In a table tennis ball launcher a wheel pinches each ball against a fixed pad. The ball has to roll along the pad, because sliding would cost speed.

Take the barrel's axis as datum. The pad sits in a window through the barrel's wall: 24 mm along the axis, 10 mm wide, with fully round ends. The bore is 42 mm and the outside 50 mm. The 40 mm ball runs on the axis, so the working face belongs 20 mm from it. Outside, a holder with a hollow of 25 mm radius backs the pad and is bonded to it.

Each ball presses with about 12 N, up to 84 times a minute, and leaves at up to 13 m/s. Rooms are dry. The yearly need is 3,000.

Grip and wear decide the material: natural rubber holds a plastic ball well and stands rubbing. It is pressed in a mould, which gives the rounded back and the bevel without cutting.

The pad is 23.7 × 9.7 mm, so it drops into the window with 0.15 mm all round. Its back is curved to the holder's 25 mm radius, which gives the bond full contact and the rubber full support. At the middle it is 5 mm thick.

The face is flat and lies 20 mm from the axis, 1 mm inside the bore. A square rubber edge there would tear easily. A 1.2 mm chamfer round the face starts just below the bore's surface and blunts that edge. The ball is too large to touch the chamfer's slope: where it runs along this side of the bore, it meets the chamfer's inner edge at 18° (cos⁻¹ 19/20) and rises 1 mm over 6 mm of travel.

CAD program (build123d, mm):

```python
"""Pad. Along x lies the barrel's axis."""

from math import radians, tan
from build123d import *

RIB_DRAFT = 0.6
BARREL_D = 50
PAD = (24, 10)
PAD_FACE = 20


def outline(points):
    """A closed outline through (x, y) or (x, y, corner radius)."""
    with BuildSketch() as sketch:
        with BuildLine():
            Polyline([p[:2] for p in points], close=True)
        make_face()
        for x, y, r in (p for p in points if len(p) > 2):
            fillet(sketch.vertices().sort_by_distance((x, y, 0))[0], r)
    return sketch.sketch


def turned(profile):
    """A profile of (radius, z) or (radius, z, corner radius) revolved about z."""
    with BuildPart() as solid:
        revolve(Plane.XZ * outline(profile), Axis.Z)
    return solid.part


def cone(d, z0, z1, angle=RIB_DRAFT):
    r = d / 2 - abs(z1 - z0) * tan(radians(angle))
    return turned([(0, z0), (d / 2, z0), (r, z1), (0, z1)])


def bosses(d, z0, z1, at=((0, 0),), angle=RIB_DRAFT, mode=Mode.ADD, on=Plane.XY):
    """Round bosses, d across at z0 and narrowing toward z1."""
    boss = cone(d, z0, z1, angle)
    add([on.location * Pos(x, y) * boss for x, y in at], mode=mode)


ALONG_X = Plane.YZ  # sketch (y, z), depth x

length, width, r = PAD[0] - 0.3, PAD[1] - 0.3, BARREL_D / 2
with BuildPart() as pad:
    with BuildSketch(Plane.XY.offset(PAD_FACE)):
        SlotOverall(length, width)
    extrude(amount=r - PAD_FACE)
    chamfer(pad.faces().sort_by(Axis.Z)[0].edges(), 1.2)
    bosses(2 * r, -length, length, angle=0, mode=Mode.INTERSECT, on=ALONG_X)

result = pad.part
```
